We need the moving plate of a six-legged motion platform. Customers bolt payloads of up to 300 kg to its upper face, with M10 screws on a 100 mm grid centred on the plate. They want as many grid points as possible and a flat face.

Six leg joints bolt to the underside. From the plate's centre, seen from above, they stand at (±184.0, −173.2), (±242.0, −72.8) and (±58, 246) mm. Each joint has a 54.9 mm spigot 11 mm long, a 100 mm flange and six M8 screws on an 80 mm circle, the first along +X. The screws reach 16.5 mm into the plate. A leg normally loads its joint with up to 3.6 kN, and with 20 kN in a crash against its end stop.

Two fitters lift the plate with its joints by hand, 50 kg at most. The machine works indoors. We build 40 a year.

The joints set both main sizes. The farthest flange edge lies 303 mm from the centre, so a 634 mm disc leaves 14 mm outside it. The M8 threads are 18.5 deep and their drill holes 21. In 25 mm of plate that leaves 4 mm above them, so they do not break through the payload face.

Aluminium 6061-T6 makes the disc about 21 kg; steel would make it 62, too heavy to lift by hand.

It is routed underside up, with the six spigot pockets and the outline in one set-up, so the joints' places depend on the machine and not on re-clamping. The pockets are 55 across and 12 deep, so the flange seats before the spigot touches bottom.

M10 threads run right through at 25 grid points. Four points lie over joints and are left out. A grid that ended at ±200 mm would give only 21, as it would miss four points that are free, at (±300, 0) and (0, ±300) mm. An M10 thread there keeps 12 mm of metal to the rim and stays at least 24 mm clear of the flanges. Both mouths of each hole and both rims of the disc are broken by 0.3, as hands touch them.

CAD program (FreeCAD, mm):

```python
"""Top plate."""

import math
import FreeCAD as App
import Part
from FreeCAD import Vector

PITCH = {3: 0.5, 4: 0.7, 5: 0.8, 6: 1, 8: 1.25, 10: 1.5}
CORE = {3: 2.5, 4: 3.3, 5: 4.2, 6: 5, 8: 6.8, 10: 8.5}
LEAD_IN = 0.5
EDGE_BREAK = 0.3  # on cut edges that a hand meets
PLATE_T = 25
TOP_D = 634
UPPER_HALF, UPPER_OUT = 58, 246
GRID, GRID_R, GRID_M = 100, 305, 10  # tapped holes for the payload
FLANGE_D = 100
SEAT_SPIGOT_D = 55
SEAT_POCKET_H = 12
SEAT_PCD, SEAT_M, SEAT_SCREWS, SEAT_TAP = 80, 8, 6, 18.5
UP, DOWN = Vector(0, 0, 1), Vector(0, 0, -1)


def around(x, y, angle, z=0):
    """The point (x, y, z), turned about the plate's centre by this angle in degrees."""
    return App.Rotation(UP, angle).multVec(Vector(x, y, z))


LEG_SIDES = [(1, 0), (-1, 120), (1, 120), (-1, 240), (1, 240), (-1, 0)]
UPPER_XY = [around(-side * UPPER_HALF, -UPPER_OUT, angle + side * 60) for side, angle in LEG_SIDES]


def circle(diameter, angles):
    return [Vector(diameter / 2 * math.cos(math.radians(a)), diameter / 2 * math.sin(math.radians(a)), 0) for a in angles]


SEAT_HOLES = circle(SEAT_PCD, range(0, 360, 360 // SEAT_SCREWS))
GRID_HOLES = [Vector(x, y, 0) for x in range(-3 * GRID, 4 * GRID, GRID) for y in range(-3 * GRID, 4 * GRID, GRID)
              if math.hypot(x, y) < GRID_R and all((Vector(x, y, 0) - p).Length > FLANGE_D / 2 + GRID_M for p in UPPER_XY)]


def hole(diameter, depth, point):
    """A hole that goes up from the underside."""
    return Part.makeCylinder(diameter / 2, depth, point)


def sink(diameter, mouth, point, direction):
    """A 45 degree cone with its mouth at the point, narrowing in this direction."""
    return Part.makeCone(mouth / 2, diameter / 2, (mouth - diameter) / 2, point, direction)


def break_mouth(diameter, point, direction):
    return sink(diameter, diameter + 2 * EDGE_BREAK, point, direction)


def core_depth(size, depth):
    return depth + 2 * PITCH[size]


plate = Part.makeCylinder(TOP_D / 2, PLATE_T)
plate = plate.makeChamfer(EDGE_BREAK, [e for e in plate.Edges if isinstance(e.Curve, Part.Circle)])

seat_screws = [centre + p for centre in UPPER_XY for p in SEAT_HOLES]

# pockets, threads and grid holes at their full diameters
holes = [hole(SEAT_SPIGOT_D, SEAT_POCKET_H, p) for p in UPPER_XY]
holes += [hole(SEAT_M, SEAT_TAP, p) for p in seat_screws]
holes += [hole(GRID_M, PLATE_T, p) for p in GRID_HOLES]

# lead-ins, core holes below the threads and broken edges
details = [sink(SEAT_SPIGOT_D, SEAT_SPIGOT_D + 2 * LEAD_IN, p, UP) for p in UPPER_XY]
details += [hole(CORE[SEAT_M], core_depth(SEAT_M, SEAT_TAP), p) for p in seat_screws]
details += [break_mouth(GRID_M, p + Vector(0, 0, PLATE_T), DOWN) for p in GRID_HOLES]
details += [break_mouth(GRID_M, p, UP) for p in GRID_HOLES]

result = plate.cut(holes).cut(details)
Part.show(result)
```
